At the end of a MIG/MAG torch's neck, one piece has to pass 270 A rms to the contact tip, hold the nozzle's insulator and let the shielding gas out evenly round the tip. From the neck's end face, the neck offers an M10 × 1 thread 14 mm deep; the insulator screws on M12 × 1 between 5.5 and 15 mm and has an 11 mm bore up to 24 mm; the M6 contact tip seats at 54 mm with 8 mm of shank, and the nozzle round it all is 15 mm inside. The gas comes through the neck round a 4 mm wire liner that runs on to the tip, and 1,200 holders are needed a year.

The piece is a string of threads on one axis, so it is turned. Brass C360 cuts cleanly and conducts well enough over this short length.

An M10 shank goes into the neck, and a 15.6 mm collar seats on its end. Then come the M12 thread and a 10.6 mm stem that passes the insulator's bore. The stem ends at 54 mm with an M6 thread, 10 mm deep.

Two flats on the stem, 9 mm across and from 40 to 50 mm, take a spanner. With collar and stem both round, the holder couldn't be tightened properly in the neck, or held while a tip is unscrewed, and a loose joint overheats at 270 A. The flats leave 1.5 mm of wall round the M6 thread.

A 5 mm bore leaves a gap of 7 mm² round the liner for the gas. Four 2.5 mm cross holes at 36 mm, 90° apart, let it out ahead of the insulator. Their 20 mm² can't throttle it.

The current is densest in the relief behind the collar: 8.6 mm outside and 5 mm inside leave 38 mm², or 7 A/mm². How warm that gets beside the arc is to be tested.

The model, in CadQuery:

```python
"""Tip holder."""

import cadquery as cq

NECK = 16
TIP_SEAT = 54
INSULATOR_THREAD = 12
# (diameter, height); M10 x 1 into the neck, M12 x 1 for the insulator, M6 for the tip
OUTSIDE = [(8.6, -12), (10, -11.3), (10, -2), (8.6, -2), (8.6, 0), (NECK - 0.4, 0), (NECK - 0.4, 3), (INSULATOR_THREAD, 3), (INSULATOR_THREAD, 14), (10.6, 15), (10.6, TIP_SEAT)]
INSIDE = [(5, -12), (5, TIP_SEAT - 10), (6, TIP_SEAT - 10), (6, TIP_SEAT)]
GAS_HOLE, GAS_HOLES_AT = 2.5, 36  # they spread the gas in the nozzle
FLATS, FLATS_FROM, FLATS_TO = 9, 40, 50  # for a spanner, between the gas holes and the tip's seat

holder = (
    cq.Workplane("XZ")
    .polyline([(d / 2, z) for d, z in OUTSIDE + INSIDE[::-1]])
    .close()
    .revolve(360, (0, 0, 0), (0, 1, 0))
)

# two cross drillings make the four gas holes
for plane in ("XZ", "YZ"):
    holder = holder.cut(
        cq.Workplane(plane, origin=(0, 0, GAS_HOLES_AT)).circle(GAS_HOLE / 2).extrude(6, both=True)
    )

flats = (
    cq.Workplane("XY", origin=(0, 0, (FLATS_FROM + FLATS_TO) / 2))
    .pushPoints([(0, side * (FLATS / 2 + 2)) for side in (-1, 1)])
    .box(12, 4, FLATS_TO - FLATS_FROM)
)

result = holder.cut(flats)
```
